Hood for a bench ultrasound generator with 230 V inside. It drops over a steel chassis, keeps fingers out and carries a touch display; one hand lifts the 3 kg unit by it.

Datum: centreline, front edge, bench; mm. Chassis: 187.6 wide, floor underside z12; shelf top z40, 3.5 screws from below at (±70,18); rear wall 182.8 wide and 146 high, its outer face y374.8 at z12, leaning forward 3°, M4 threads ±83 across, 24 and 128 up the wall from z12. Rear fittings spread ±73 across, 131 up the wall from z12.

Display: glass 165x100, 30 deep; plate 7 behind the glass, holes ±58 across and ±64 up from centre. A stuck-on panel, 187x194x1.5, surrounds it, with 1 of foam between panel and glass. A cemented cup, 108x66 over its rim, closes the hand grip from inside. Two cemented rails, 160 long and centred on y200, hook the side walls behind the chassis's side flanges, so that the walls can't be pulled open.

Bench room: 220 wide, 430 deep, 240 high. We need 1,500 a year.

The hood must insulate, resist fire and carry the unit's weight, in a shape with many faces. Flame-retardant PC-ABS, injection moulded, gives all that in one piece at 1,500 a year. Walls are 3 mm with 0.6° of draft, and 1.5 mm radii inside where they meet.

The front leans back 30° and is 202 mm long. Upright it would reach the 240 mm limit. A recess 1.5 mm deep takes the panel flush, with 0.4 mm of play all round; one slide frees its upper edge. Four bosses, 5 mm high, meet the display's plate. Their upper sides run up into the wall along the mould's pull, so they need no slide. Their pilot holes and the rear screw holes lie across the pull and are drilled afterwards.

The side walls end at z8, 4 mm below the chassis floor, and hide the gap. The rear opening, 149 mm wide at its top and open at the bottom, reaches 140 mm up the wall from z12 and clears the fittings. Behind the peak, a 90 x 26 mm opening lets the fingers in, and they lift by the wall itself.

CAD program (CadQuery, mm):

```python
"""Housing."""

from math import cos, radians, sin, tan
import cadquery as cq

CASE_W, CASE_L, WALL, DRAFT, EDGE_R = 195, 378, 3, 0.6, 1.5
SKIRT_Z, NOSE_Z, DECK_Z, FRONT_L, SLOPE = 8, 38, 170, 202, 30
REAR_LEAN, REAR_OPENING, INSIDE_R = 3, (149, 140), WALL / 2
TRAY_W, TRAY_END, TRAY_DEPTH = 184, 345, 4.5
PANEL, PANEL_V, PANEL_T, PANEL_R, PANEL_GAP = (187, 194), 101.5, 1.5, 3, 0.4
SCREEN_V = 105
LCD = (165, 100)
LCD_PLAY = 1.5
LCD_SCREWS = [(u, SCREEN_V + v) for u in (-58, 58) for v in (-64, 64)]
LCD_BOSS_D = 6
LCD_BOSS_H = 5
LCD_PILOT = 2.4
LCD_SEAT = PANEL_T + WALL + LCD_BOSS_H
GRIP = (90, 26)
GRIP_DOWN = 68
GRIP_R = 6
BOSSES, BOSS_D, BOSS_PILOT = [(-70, 18), (70, 18)], 7.5, 2.8
FLOOR_Z = 12
SHELF_Z = 40
COVER_SCREWS, COVER_HOLE = [(u, v) for u in (-83, 83) for v in (24, 128)], 5
FRONT = cq.Plane((0, 0, NOSE_Z), (1, 0, 0), (0, -cos(radians(SLOPE)), sin(radians(SLOPE))))
REAR_Y = CASE_L - WALL / cos(radians(REAR_LEAN)) - (FLOOR_Z - SKIRT_Z) * tan(radians(REAR_LEAN))
REAR = cq.Plane((0, REAR_Y, FLOOR_Z), (-1, 0, 0), (0, cos(radians(REAR_LEAN)), sin(radians(REAR_LEAN))))
HANDLE = FRONT.toWorldCoords((0, FRONT_L, -GRIP_DOWN))


def case_body(profile, width, level=SKIRT_Z, lean=DRAFT):
    """A side profile (y, z) between two sides that lean in from their width at level."""
    half = lambda z: width / 2 - (z - level) * tan(radians(lean))
    sides = (
        cq.Workplane("XZ")
        .polyline([(-half(-20), -20), (half(-20), -20), (half(240), 240), (-half(240), 240)])
        .close()
        .extrude(2 * CASE_L, both=True)
    )
    return cq.Workplane("YZ").polyline(profile).close().extrude(CASE_W, both=True).intersect(sides)


def on_front(v, depth=0):
    return tuple(round(c, 3) for c in FRONT.toWorldCoords((0, v, -depth)).toTuple()[1:])


def on_slope(z, depth=0):
    """Where the slope behind the peak, or a face depth under it, passes the height z."""
    y0, z0 = on_front(FRONT_L - depth)
    return (y0 + (z0 - z) / tan(radians(SLOPE)), z)


def on_rear(z, depth=0):
    return (CASE_L - depth / cos(radians(REAR_LEAN)) - (z - SKIRT_Z) * tan(radians(REAR_LEAN)), z)


CHIN = ((NOSE_Z - SKIRT_Z) / tan(radians(SLOPE)), SKIRT_Z)


def case_outside():
    case = case_body(
        [on_front(0), CHIN, on_rear(SKIRT_Z), on_rear(DECK_Z), on_slope(DECK_Z), on_front(FRONT_L)], CASE_W
    )
    case = case.edges().filter(lambda e: e.Center().z > NOSE_Z + 1).fillet(EDGE_R)
    floor = DECK_Z - TRAY_DEPTH
    tray = case_body(
        [on_slope(floor), (TRAY_END, floor), (TRAY_END + 1, DECK_Z + 1), on_slope(DECK_Z + 1)], TRAY_W, floor, -5
    )
    return case.cut(tray)


def case_inside():
    """The room under the hood, rounded wherever two walls meet."""
    front, roof = PANEL_T + WALL, DECK_Z - TRAY_DEPTH - WALL
    room = case_body(
        [
            on_front(-50, front),
            on_rear(-10, WALL),
            on_rear(DECK_Z - WALL, WALL),
            (TRAY_END + WALL + 0.8, DECK_Z - WALL),
            (TRAY_END + WALL, roof),
            on_slope(roof, WALL),
            on_front(FRONT_L - WALL, front),
        ],
        CASE_W - 2 * WALL,
    )
    return room.edges().filter(lambda e: e.Center().z > SKIRT_Z).fillet(INSIDE_R)


def case_front_cuts():
    """The recess of the front panel, and the display's window."""
    recess = (
        cq.Workplane()
        .box(PANEL[0] + 2 * PANEL_GAP, PANEL[1] + 2 * PANEL_GAP, PANEL_T, centered=(True, True, False))
        .edges("|Z")
        .fillet(PANEL_R + PANEL_GAP)
        .translate((0, PANEL_V, -PANEL_T))
    )
    window = (
        cq.Workplane()
        .box(LCD[0] + LCD_PLAY, LCD[1] + LCD_PLAY, WALL, centered=(True, True, False))
        .edges("|Z")
        .fillet(1)
        .translate((0, SCREEN_V, -PANEL_T - WALL))
    )
    return recess.union(window).val().moved(FRONT.location)


def display_boss():
    """Stands behind the front wall; its upper side runs up into the wall along the mould's pull."""
    height = LCD_BOSS_H + 0.5
    low_run, high_run = 0.5, 1 + height / tan(radians(SLOPE))
    high_d = LCD_BOSS_D + 2 * height * tan(radians(2))
    return (
        cq.Workplane()
        .moveTo(0, low_run / 2)
        .slot2D(low_run + LCD_BOSS_D, LCD_BOSS_D, 90)
        .workplane(offset=height)
        .moveTo(0, high_run / 2)
        .slot2D(high_run + high_d, high_d, 90)
        .loft(ruled=True)
    )


def on_grip_rim(edge):
    """The edges where the grip's hole meets the inner face of the slope."""
    p = FRONT.toLocalCoords(edge.Center())
    return abs(p.y - (FRONT_L - WALL)) < 0.01 and abs(p.x) < GRIP[0] / 2 + 1 and abs(p.z + GRIP_DOWN) < 20


def housing_as_moulded():
    room, boss = case_inside(), display_boss()
    housing = case_outside().cut(room)

    grip = (
        cq.Workplane("XY", origin=(HANDLE.x, HANDLE.y, HANDLE.z - 14))
        .placeSketch(cq.Sketch().rect(*GRIP).vertices().fillet(GRIP_R))
        .extrude(28, taper=1)
    )
    housing = housing.cut(grip)
    housing = housing.edges().filter(on_grip_rim).fillet(1.2)

    for u, v in LCD_SCREWS:
        housing = housing.union(boss.translate((u, v, -LCD_SEAT)).val().moved(FRONT.location))

    w, h = REAR_OPENING
    opening = (
        cq.Sketch()
        .polygon([(-w / 2 - 2, -10), (w / 2 + 2, -10), (w / 2, h), (-w / 2, h), (-w / 2 - 2, -10)])
        .vertices(">Y")
        .fillet(4)
    )
    housing = housing.cut(cq.Workplane(REAR).workplane(offset=-1).placeSketch(opening).extrude(2 * WALL))

    posts = (
        cq.Workplane("XY", origin=(0, 0, SHELF_Z))
        .pushPoints(BOSSES)
        .circle(BOSS_D / 2)
        .extrude(40, taper=-DRAFT)
        .intersect(room)
    )
    housing = housing.union(posts)
    for x, y in BOSSES:
        housing = housing.cut(
            cq.Solid.makeCone(BOSS_PILOT / 2, BOSS_PILOT / 2 - 0.17, 18, cq.Vector(x, y, SHELF_Z))
        )
    return housing.cut(case_front_cuts())


cover_holes = cq.Workplane(REAR).pushPoints(COVER_SCREWS).circle(COVER_HOLE / 2).extrude(2 * WALL, both=True)
lcd_pilots = cq.Workplane(FRONT).pushPoints(LCD_SCREWS).circle(LCD_PILOT / 2).extrude(-(LCD_SEAT + 1))

result = housing_as_moulded().cut(cover_holes).cut(lcd_pilots)
```
